- Trim along one long side of a vehicle's steel deck, round both corners to the middle of each end. It softens the edge and hides the gap below.
- Outline at the foot of the rim: 590 mm from the centreline at the side; ends at 830 mm from mid-length, slanting 8.1° beyond 350 mm; corner radius 100.
- Deck underside 407 mm above the floor, its edge 30 mm inside the outline. M5 threads, for screws from below: one at (525, 0); the others at (525, ±310), (525, ±620), (400, ±758), (230, ±765).
- Covers below end at 329.5 mm. A display housing fills each end up to 188 mm from the centreline; below 338 mm its sides taper inward, to 179 mm at 330 mm.
- 5 to 35 °C, fitted at about 20 °C; light knocks.
- 80 a year.

This is a thin shell about 1.66 m long with a constant section and two rounded corners. ABS sheet thermoformed over one mould suits it at 80 a year, and it takes knocks without denting.

The section starts as a flat flange under the deck, falls steeply, slopes outward as a wide chamfer from 386 to 349 mm, and ends in a lip down to 330 mm. Every wall leans outward on the way down, the lip by about 4.5°, so the piece lifts off its mould. The wall is 3 mm and the bends have 7 to 10 mm radii.

ABS grows about 68 millionths per kelvin more than steel. Over 820 mm, straight from the middle screw to the last, 15 K makes 0.8 mm. All nine holes are therefore 7 mm for M5, which allows 1 mm each way.

The ends are trimmed 0.5 mm from the display housing: at 188.5 mm, and below 338 mm along the housing's taper, so that the lip reaches in to about 179.5 mm at its foot. A straight cut would leave an open triangle beside each end of the lip, 8 mm high and almost 10 mm wide at the foot.

The part in CadQuery (millimetres):

```python
"""Top rim."""

from math import atan2, cos, sin, tan
import cadquery as cq

HALF_W, HALF_L, BOW, BOW_AT, BOW_R, CORNER_R = 590, 830, 34, 350, 300, 100
DECK = 415
DECK_T = 8
RIM_LOW = 330
RIM_T = 3
RIM_FLANGE = 85
NOTCH = 188
NOTCH_LOW = 150
NOTCH_FLOOR = 305
DECK_LOW = DECK - DECK_T
RIM_SCREWS = [(525, 0), *((x, s * y) for s in (-1, 1) for x, y in ((230, 765), (400, 758), (525, 620), (525, 310)))]


def shifted(corners, by):
    """The corners moved to their left, each with its turning angle."""
    out, last = [], len(corners) - 1
    ways = [atan2(b[1] - a[1], b[0] - a[0]) for a, b in zip(corners, corners[1:])]
    for k, (x, y, _) in enumerate(corners):
        coming, going = ways[max(k - 1, 0)], ways[min(k, last - 1)]
        turn = atan2(sin(going - coming), cos(going - coming))
        way, far = coming + turn / 2, by / cos(turn / 2)
        out.append((x - far * sin(way), y + far * cos(way), turn))
    return out


def rounded_line(sketch, corners):
    """Draws the line through the corners (x, y, radius), with an arc at each that has a radius."""
    sketch = sketch.moveTo(*corners[0][:2])
    for before, (x, y, r), after in zip(corners, corners[1:], corners[2:]):
        if not r:
            sketch = sketch.lineTo(x, y)
            continue
        coming, going = atan2(y - before[1], x - before[0]), atan2(after[1] - y, after[0] - x)
        turn = atan2(sin(going - coming), cos(going - coming))
        leg = r * tan(abs(turn) / 2)
        sketch = sketch.lineTo(x - leg * cos(coming), y - leg * sin(coming))
        sketch = sketch.tangentArcPoint((x + leg * cos(going), y + leg * sin(going)), relative=False)
    return sketch.lineTo(*corners[-1][:2])


def fold_section(corners, t, plane):
    """A bent section: corners (x, y, inside radius) of one face, with the metal on their left."""
    near, far = (
        [(x, y, r and r + (t - by if turn > 0 else by)) for (x, y, turn), (_, _, r) in zip(shifted(corners, by), corners)]
        for by in (0, t)
    )
    return rounded_line(cq.Workplane(plane), near + far[::-1]).close()


RIM = ((RIM_FLANGE, DECK_LOW, 0), (36, DECK_LOW, 7), (31, 386, 10), (1.5, 349, 10), (0, RIM_LOW, 0))  # inset and height
RIM_PLANE = cq.Plane(origin=(0, -HALF_L, 0), xDir=(0, 1, 0), normal=(1, 0, 0))


def round_the_side(profile):
    """Sweeps a section that is drawn at the middle of the front round the right side to the middle of the rear."""
    corners = ((0, -HALF_L, 0), (BOW_AT, -HALF_L, BOW_R), (HALF_W, BOW - HALF_L, CORNER_R), (HALF_W, 0, 0))
    path = rounded_line(cq.Workplane("XY"), corners).wire()
    return profile.sweep(path).mirror("XZ", union=True)


def notch_outline(gap):
    """The display housing's outline, as seen from the vehicle's end."""
    corners = [(-NOTCH, DECK), (-NOTCH, RIM_LOW + 8), (-NOTCH_LOW, NOTCH_FLOOR), (NOTCH_LOW, NOTCH_FLOOR), (NOTCH, RIM_LOW + 8), (NOTCH, DECK)]
    return cq.Workplane("XZ").polyline(corners).close().offset2D(gap, "intersection")


def make_top_rim():
    rim = round_the_side(fold_section(RIM, RIM_T, RIM_PLANE))
    rim = rim.cut(notch_outline(0.5).extrude(HALF_L + 1, both=True))  # trims both ends along the housing
    screw_holes = cq.Workplane("XY", origin=(0, 0, DECK_LOW)).pushPoints(RIM_SCREWS).circle(7 / 2).extrude(-RIM_T)
    return rim.cut(screw_holes)


result = make_top_rim()
```
